Each spray boom of a drone folds on a knuckle that also feeds it with liquid at 4 bar; 400 are needed a year. The datum is the pivot axis and the knuckle's underside. The pivot is a shoulder screw, 8 mm in diameter and 16 mm long under a 13 mm head, with a 1.6 mm washer below the knuckle. An index plunger with an M10 x 1 thread 17 mm long and a 21 mm knob drops its pin into holes 32 mm from the pivot. Fixed stops meet the knuckle's sides 8 mm from the pivot. The boom is a 10 mm tube that rises by 5 degrees. A hose arrives through an M5 elbow with a 4 mm thread. Knocks at the boom's tip put up to 250 N on the plunger pin, and spray wets everything.

One block can be hinge, lock and pipe joint at once, which saves a fitting. I mill it from 6061 bar and drill it in a jig.

It is 15.9 mm wide, which leaves 0.05 mm at the stop at each end of its travel, and its inner end is rounded about the pivot. A height of 16 mm gives the plunger its thread. Round the pivot the top is cut down by 1.8 mm. The 14.2 mm left there, the 1.6 mm washer and 0.2 mm of play make up the screw's 16 mm shoulder, so the screw can be tight while the boom turns.

The elbow enters on top at 70 mm, clear of the plunger's knob. Its hole meets a 5 mm passage that opens into the tube's socket.

That socket is 10.2 mm wide, 20 mm deep and tilted by 5 degrees. The liquid pushes the tube out with only 0.4 MPa × 78.5 mm² = 31.4 N, which an adhesive bond carries easily.

The model, in FreeCAD:

```python
"""Boom knuckle. Carries the index plunger and the boom tube, and leads the liquid into the tube from the elbow on top."""

import math
import FreeCAD as App
import Part
from FreeCAD import Vector

PITCH = {3: 0.5, 4: 0.7, 5: 0.8, 6: 1}
DRILL_POINT = 118
BOND_GAP = 0.2
BOOM_D = 10
BOOM_RISE = 5
BOOM_BLOCK, BOOM_BLOCK_L, BOOM_SEAT, BOOM_PORT_X = 16, 96, 76, 70
BOOM_WASHER, BOOM_END_PLAY = (8.4, 16, 1.6), 0.2
AXLE_D = 8
AXLE_L = 16
INDEX_R = 32
PLUNGER_THREAD = 10
Z = Vector(0, 0, 1)


def hole(at, along, d, depth, through=False):
    """A drilled hole; depth is that of its full diameter."""
    radius = d / 2
    cutter = Part.makeCylinder(radius, depth + 1, at - along, along)
    if through:
        return cutter
    point = radius / math.tan(math.radians(DRILL_POINT / 2))
    return cutter.fuse(Part.makeCone(radius, 0, point, at + along * depth, along))


def tapped(at, along, size, thread):
    """A metric thread of that length, in a hole that goes on for three pitches."""
    core = hole(at, along, size - PITCH[size], thread + 3 * PITCH[size])
    return core.fuse(Part.makeCylinder(size / 2, thread + 1, at - along, along))


def drill(piece, holes):
    """Cuts holes in the piece that is being built."""
    for h in holes:
        piece = piece.cut(h)
    return piece


BOOM_WAY = Vector(math.cos(math.radians(BOOM_RISE)), 0, math.sin(math.radians(BOOM_RISE)))
BOOM_ROOT = Vector(BOOM_SEAT, 0, BOOM_BLOCK / 2 - 1)
BOOM_MOUTH = BOOM_ROOT + BOOM_WAY * ((BOOM_BLOCK_L - BOOM_SEAT) / BOOM_WAY.x)
AXLE_SUNK = BOOM_BLOCK + BOOM_WASHER[2] + BOOM_END_PLAY - AXLE_L
BOOM_KNUCKLE_HOLES = [
    hole(BOOM_MOUTH, BOOM_WAY * -1, BOOM_D + BOND_GAP, (BOOM_MOUTH - BOOM_ROOT).Length),
    hole(BOOM_ROOT, BOOM_WAY * -1, 5, 9),
    tapped(Vector(BOOM_PORT_X, 0, BOOM_BLOCK), Z * -1, 5, 6),
    hole(Vector(0, 0, BOOM_BLOCK), Z * -1, AXLE_D + 0.03, BOOM_BLOCK + 1, through=True),
    hole(Vector(INDEX_R, 0, BOOM_BLOCK), Z * -1, PLUNGER_THREAD, BOOM_BLOCK + 1, through=True),
]

# Plan with its two rounded corners at the axle end
r = BOOM_BLOCK / 2 - 0.1
half = (BOOM_BLOCK - 0.1) / 2
flat = half - r
diagonal = r * math.sqrt(0.5)
p1 = Vector(0, -half, 0)
p2 = Vector(BOOM_BLOCK_L, -half, 0)
p3 = Vector(BOOM_BLOCK_L, half, 0)
p4 = Vector(0, half, 0)
p5 = Vector(-r, flat, 0)
p6 = Vector(-r, -flat, 0)
plan = Part.Wire([
    Part.LineSegment(p1, p2).toShape(),
    Part.LineSegment(p2, p3).toShape(),
    Part.LineSegment(p3, p4).toShape(),
    Part.Arc(p4, Vector(-diagonal, flat + diagonal, 0), p5).toShape(),
    Part.LineSegment(p5, p6).toShape(),
    Part.Arc(p6, Vector(-diagonal, -flat - diagonal, 0), p1).toShape(),
])
knuckle = Part.Face(plan).extrude(Z * BOOM_BLOCK)

# The top is sunk around the axle
knuckle = knuckle.cut(Part.makeBox(2 * BOOM_BLOCK, 2 * BOOM_BLOCK, AXLE_SUNK + 1,
                                   Vector(-1.5 * BOOM_BLOCK, -BOOM_BLOCK, BOOM_BLOCK - AXLE_SUNK)))
knuckle = drill(knuckle, BOOM_KNUCKLE_HOLES)

result = knuckle.removeSplitter()
Part.show(result)
```
